Cables pass down through the hollow reducer of a robot's tool axis. A tube must keep the gear oil away from them. Heights are measured upward from the reducer's output face.

- The reducer's output carrier has a recess Ø76, 4 deep, then a bore Ø68 up to 36. The tube turns with it, at up to 54 rpm, and this joint must be oil-tight.
- From 86 to 155 a gear sleeve with a Ø67 bore spins round the tube at up to 1,740 rpm.
- A lip seal 65 × 80 × 8 in the fixed housing runs on the tube from 159 to 167.
- A rotary feedthrough with a Ø65.05 bore sits on it from 170 to 183, held by two M5 set screws at 176.
- The flange below has a Ø60 passage, which must stay clear.
- 0 to 55 °C, 400 a year.

Seal and passage leave a tube of Ø65 outside and Ø60 inside, with a 2.5 mm wall. That clears the spinning sleeve by 1 mm all round.

The foot is thicker. A seat of Ø68.06 is pressed into the carrier up to a flange of Ø75 × 4, which fixes the height. A groove 2.8 wide and 1.6 deep, 10 mm up, takes an O-ring, so the joint does not rely on the press fit for tightness. Since the seal's track is 3 mm smaller than the bore, it passes through untouched while the tube is pressed in. A taper from 30 to 34 mm leads the seat.

The tube ends at 183, level with the feedthrough's collar, and both top edges are chamfered.

S355 tube is turned and ground. The track is hard-chromed, because the lip would otherwise wear a groove in soft steel.

The part in build123d (millimetres):

```python
"""A6 guard tube."""

import math
from collections import namedtuple
from build123d import *

TIGHT = 0.06
LEAD = 1
Motor = namedtuple("Motor", "square length flange pilot pcd screw screw_length shaft shaft_length key key_height end_screw stator rotor stack bearing")
MAIN_MOTOR = Motor(192, 320, 15, 180, 215, 12, 30, 32, 58, 10, 8, 10, 172, 104, 150, (40, 80, 18))
WRIST_MOTOR = Motor(126, 235, 13, 110, 130, 8, 25, 24, 40, 8, 7, 8, 102, 60, 105, (30, 55, 13))
Gear = namedtuple("Gear", "od pilot hub under seat top spur ceiling face case_screws out_screws wall crank tube plugs motor ratio")
A1 = Gear(510, 430, 370, 80, 110, 126, 11, 189, 215, (16, 20, 470, 70), (16, 18, 300, 60), 35, 128, 110, 185, MAIN_MOTOR, 37.34)
A6 = Gear(222, 184, 146, 58, 74, 96, 12, 147, 167, (8, 12, 204, 30), (8, 9, 98, 30), 16, 57, 65, 68, WRIST_MOTOR, 32.54)
Hollow = namedtuple("Hollow", "bore seat flange top seal bearing bearing_z drain drain_angle")
HOLLOW = {A1: Hollow(100, 113, 122, 214, (130, 12), (120, 150, 16), 180, 168, 90), A6: Hollow(60, 68, 75, 183, (80, 8), (75, 95, 10), 145, 63, 100)}
TUBE_FLANGE = 4
TUBE_RING_Z = 10


def outline(points, plane=Plane.XY):
    """A sketch through the points; a third number rounds that corner."""
    with BuildSketch(plane) as sketch:
        with BuildLine():
            Polyline([p[:2] for p in points], close=True)
        make_face()
        for x, y, radius in (p for p in points if len(p) == 3):
            fillet(sketch.vertices().sort_by_distance((x, y, 0))[0], radius)
    return sketch.sketch


def broken(profile, *numbers, size=0.5):
    """The profile with those of its corners chamfered."""
    out = []
    for k, point in enumerate(profile):
        beside = (profile[k - 1], profile[(k + 1) % len(profile)])
        out += [tuple(Vector(point) + (Vector(p) - Vector(point)).normalized() * size)[:2] for p in beside] if k in numbers else [point]
    return out


def machine(cuts):
    tools = []
    for cut in cuts:
        r, core, deep = cut.d / 2, cut.rough / 2, -cut.depth
        point = math.tan(math.radians(90 - cut.angle / 2))
        if cut.kind == "face":
            profile = [(core, 0), (r, 0), (r, cut.depth), (core, cut.depth)]
        elif cut.kind == "bore":
            profile = [(0, deep), (r, deep), (r, -LEAD), (r + LEAD, 0), (0, 0)]
        elif cut.kind in ("drill", "sink"):
            profile = [(0, deep - r * point * (cut.kind == "drill")), (r, deep), (r, 0), (0, 0)]
        else:
            mouth = [(r, -0.5), (r + 0.5, 0)] if cut.kind == "ream" else [(r, 0)]
            profile = [(0, -cut.drill - core * point), (core, -cut.drill), (core, deep), (r, deep), *mouth, (0, 0)]
        tool = revolve(outline(profile, Plane.XZ), Axis.Z, mode=Mode.PRIVATE)
        tools += [place * tool for place in cut.at]
    if tools:
        add(tools, mode=Mode.SUBTRACT)


def guard_profile(gear):
    """It is pressed in up to its flange, and a ring seals its seat. The track of the lip seal is thinner, and passes the seat untouched."""
    h, end = HOLLOW[gear], inside(gear).low - 2
    seat, r = (h.seat + TIGHT) / 2, gear.tube / 2
    return broken([(h.bore / 2, 0), (h.flange / 2, 0), (h.flange / 2, TUBE_FLANGE), (seat, TUBE_FLANGE), *groove(seat, TUBE_RING_Z, -1, THIN_GROOVE, 2.8), (seat, end - 4),
                   (r, end), (r, h.top), (h.bore / 2, h.top)], 0, 10, 11, size=0.8)


GROOVE_DEPTH = 2.4
GROOVE_WIDTH = 4
THIN_GROOVE = 1.6


def groove(r, z, way, depth=GROOVE_DEPTH, width=GROOVE_WIDTH):
    return [(r, z - width / 2), (r + way * depth, z - width / 2), (r + way * depth, z + width / 2), (r, z + width / 2)]


Inside = namedtuple("Inside", "bore low high bearing crank post sun centre")


def inside(gear):
    """Bore of the case, where the discs begin and end, width of the main bearings, and diameters of crank, post, sun gear and centre hole."""
    sun = (gear.tube or gear.motor.shaft) + 16
    return Inside(gear.hub + round(0.55 * (gear.pilot - gear.hub)), round(0.37 * gear.top), round(0.77 * gear.top), round(0.14 * gear.top),
                  round(0.11 * gear.hub), round(0.18 * gear.hub), sun, HOLLOW[gear].seat if gear.tube else sun + 8)


profile = guard_profile(A6)
cuts = ()

with BuildPart() as part:
    with BuildSketch(Plane.XZ):
        add(outline(profile))
    revolve(axis=Axis.Z)
    machine(cuts)

result = part.part
```
